Two steel trim weights stand on the finished face of a turntable's platter, and they are taken off and put back whenever the payload changes. Something has to lie between them and the face, so that neither marks it.

From the platter's centre, the weights stand at a radius of 75 mm, at 90 and 135 degrees. Each is 50 mm across, weighs about 0.54 kg and screws down on an M6 stud. The platter turns at up to 300 deg/s and also tips upside down, so whatever you design must not drift out or get lost while the weights are off. It should lift the weights as little as possible.

Dry laboratory air. One set a table, 60 a year; expect users to replace it.

Card 0.3 mm thick is enough to keep steel off the face, and it is cheap to replace. The laser cuts it straight from a drawing, so 60 a year needs no cutting die.

The two studs are 2 × 75 × sin 22.5° = 57.4 mm apart. An octagon 61 mm across its flats round each stud reaches 5.5 mm past the weight's rim, so a weight set down slightly askew still lands on card. At that size the two octagons overlap, and the pad becomes one piece. Two studs then keep it from turning, and there is only one thing to lose.

The holes are 5.5 mm, with six slits running 1.5 mm outward from the rim of each, so the pad pushes down over both M6 studs without tearing. The weights clamp it when they are screwed down, which holds it with the platter upside down. With the weights off, the tabs between the slits keep it on the studs: they bend over the M6 thread and catch in it, which is enough for a pad of under 2 g. Plain 6.6 mm holes are 0.6 mm wider than the thread, and a pad with those falls off when the platter tips over.

The part in build123d (millimetres):

```python
"""Weight pad."""

import math
from build123d import *

STUD_HOLE, SLITS, SLIT_L, SLIT_W = 5.5, 6, 1.5, 0.2  # the tabs between the slits catch in the studs' M6 thread; a slit is one cut of the laser


def polar(r, angle):
    return (r * math.cos(math.radians(angle)), r * math.sin(math.radians(angle)))


ROW_RADII = (75, 100, 125, 150)
WEIGHTS = [polar(ROW_RADII[0], a) for a in (90, 135)]
PAD_D = 66
PAD_T = 0.3

with BuildPart() as pad:
    with BuildSketch():
        with Locations(*WEIGHTS):
            RegularPolygon(PAD_D / 2, 8, rotation=10)
            Circle(STUD_HOLE / 2, mode=Mode.SUBTRACT)
            with PolarLocations(STUD_HOLE / 2, SLITS):
                Rectangle(2 * SLIT_L, SLIT_W, mode=Mode.SUBTRACT)  # its inner half lies in the hole
    extrude(amount=PAD_T)

result = pad.part
```
